Please design the piece that holds up the motor end of a toy's gearbox. The other end hangs on two pegs. Gearbox and motor weigh about 31 g, and the toy may be dropped.

Seen along the gearbox, from its centre: the box is 19.0 mm wide and its underside is 11.3 mm down, with the lower edges rounded to 1.8 mm. The deck above it has its top face 13.3 mm up. Two deck slots are open from 9.6 to 12.7 mm on either side, each 10.3 mm long.

A 1.2 mm lead runs along one flank, 8 mm up, and must be kept against the box. Crank pins turn alongside, with their tips 14.7 mm from the centre.

A child fits it from below by hand, without tools. Indoor use; 200,000 a year.

A U-shaped strap goes round the box from below and hooks over the deck, so one push fits it and no screw is needed. It is injection moulded in ABS, 10 mm wide and 1.6 thick.

Inside it is 19.1 mm wide, 0.05 mm clear of the box on each side. The legs follow the flanks to 4 mm above the centre, then step outward by 1.5 mm. The step lines them up with the slots and leaves room for the lead, which the leg traps beside the box. The legs stay 2 mm inside the crank pins' tips.

Each hook overlaps its slot's edge by 0.75 mm and has 0.2 mm of height to spare, so it clicks in reliably. The box keeps the lower leg from moving inward, but the leg can still bow outward there, so all of it gives and a hook needs only about 8 N to move 0.75 mm. Where the step begins, 9.5 mm below the hook, that makes 8 × 9.5 = 76 N mm, or 18 MPa in the 10 × 1.6 mm section. With a modulus of 2300 MPa this is 0.8% strain, acceptable for a clip that is rarely opened. The lower corners are rounded inside and out.

The part in CadQuery (millimetres):

```python
"""Gearbox strap. Drawn flat: X across the gearbox, Y up."""

import math

import cadquery as cq

SLIGHT_DRAFT = 0.6
SLIP = 0.1  # play of what is pushed in and stays
SNAP_ROOM = 0.2  # past a barb, so that it clicks in across the mouldings' scatter
LEAD_IN = 0.4
SOCKET_AT = (7.8, 13.3)
CASE_H = 11.3
CASE_W = 9.5
DECK_TOP = SOCKET_AT[1]
STRAP_W = 10
STRAP_T = 1.6
STRAP_SPLAY = 1.5
STRAP_HOOK = 0.8
STRAP_KNEE = (4, 7)  # its legs lie on the gearbox up to the knee, so that a hook takes 8 N to free

heel, catch = CASE_W + SLIP / 2, DECK_TOP + SNAP_ROOM
top = heel + STRAP_SPLAY
low, high = STRAP_KNEE
side = [(heel + STRAP_T, -CASE_H - STRAP_T), (heel + STRAP_T, low - LEAD_IN), (top + STRAP_T, high - LEAD_IN),
        (top + STRAP_T, catch), (top + STRAP_T + STRAP_HOOK, catch), (top + STRAP_T + STRAP_HOOK, catch + 0.5), (top + 1, catch + 3), (top, catch + 3),
        (top, high), (heel, low), (heel, -CASE_H)]
section = cq.Wire.makePolygon(side + [(-x, y) for x, y in reversed(side)], close=True)
section = section.fillet2D(STRAP_T + 0.6, [v for v in section.Vertices() if abs(v.Y + CASE_H + STRAP_T) < 0.01])
section = section.fillet2D(0.6, [v for v in section.Vertices() if abs(v.Y + CASE_H) < 0.01])

# the corners are rounded by the draft on the upper half and stay sharp on the lower
upper = cq.Workplane(obj=section).toPending().extrude(STRAP_W / 2, taper=SLIGHT_DRAFT)
inset = STRAP_W / 2 * math.tan(math.radians(SLIGHT_DRAFT))
end = section.offset2D(-inset, "intersection")[0].moved(cq.Location(cq.Vector(0, 0, -STRAP_W / 2)))
lower = cq.Solid.makeLoft([section, end], True)
strap = upper.union(cq.Workplane(obj=lower))

result = strap
```
